Design the barrel of an SC optical port. It guards a split ceramic sleeve that lines up the connector's ferrule with a fixed fibre stub.

Take the barrel's rear end as zero. That end is fixed permanently in a steel seat, 4.61 H7 and 1.3 deep. The standard sets the outside at 4.65 and the tip at 7.9. The split sleeve stands on the seat's floor. It is 3.2 in diameter when spread and 6.8 long, and must be free to centre itself but never come out. A 2.5 mm ferrule enters from the front, often a little off line. A conductive gasket of 4.5 bore is pushed over the barrel from the front and must make contact with it.

There will be 100,000 a year, handled by technicians for years.

A ceramic sleeve that must float but stay captive calls for a bore closed at one end by a lip. The sleeve goes in first and the case is pressed over it.

The case is turned from stainless 304 bar: first the pressed end, then, turned round, the mouth. The outside is 4.65 h7, which gives a press of 0.016 to 0.04 in the seat. A taper from 4.55 over the first 0.2 starts it straight. Bare steel also gives the gasket its contact.

The bore of 3.3 leaves the spread sleeve 0.1 of play across. It ends 7.2 from the rear, so the sleeve has 0.4 of play along. The lip in front is 0.7 thick with a 2.7 opening: wide enough for the ferrule, too narrow for the 3.2 sleeve.

Chamfers at the mouth, inside from 3.3 to 2.7 and outside to 4.05, lead in the ferrule and the gasket.

The part in FreeCAD (millimetres):

```python
"""Sleeve case."""

import FreeCAD as App
import Part
from FreeCAD import Vector

BARREL = 4.65
BARREL_END = 8.3
FLANGE_L = 1.7
SEAT_DEPTH = 1.3
LEAD_IN = (0.05, 0.2)
CASE_Y, CASE_BORE, CASE_MOUTH, CASE_LIP, EDGE = FLANGE_L - SEAT_DEPTH, 3.3, 2.7, 0.7, 0.15
CASE_L = BARREL_END - CASE_Y

profile = [
    (CASE_BORE, 0),
    (BARREL - 2 * LEAD_IN[0], 0),
    (BARREL, LEAD_IN[1]),
    (BARREL, CASE_L - 2 * EDGE),
    (BARREL - 4 * EDGE, CASE_L),
    (CASE_MOUTH + 4 * EDGE, CASE_L),
    (CASE_MOUTH, CASE_L - 2 * EDGE),
    (CASE_MOUTH, CASE_L - CASE_LIP),
    (CASE_BORE, CASE_L - CASE_LIP),
]

points = [Vector(d / 2, 0, z) for d, z in profile]
face = Part.Face(Part.makePolygon(points + [points[0]]))
result = face.revolve(Vector(0, 0, 0), Vector(0, 0, 1), 360)

Part.show(result)
```
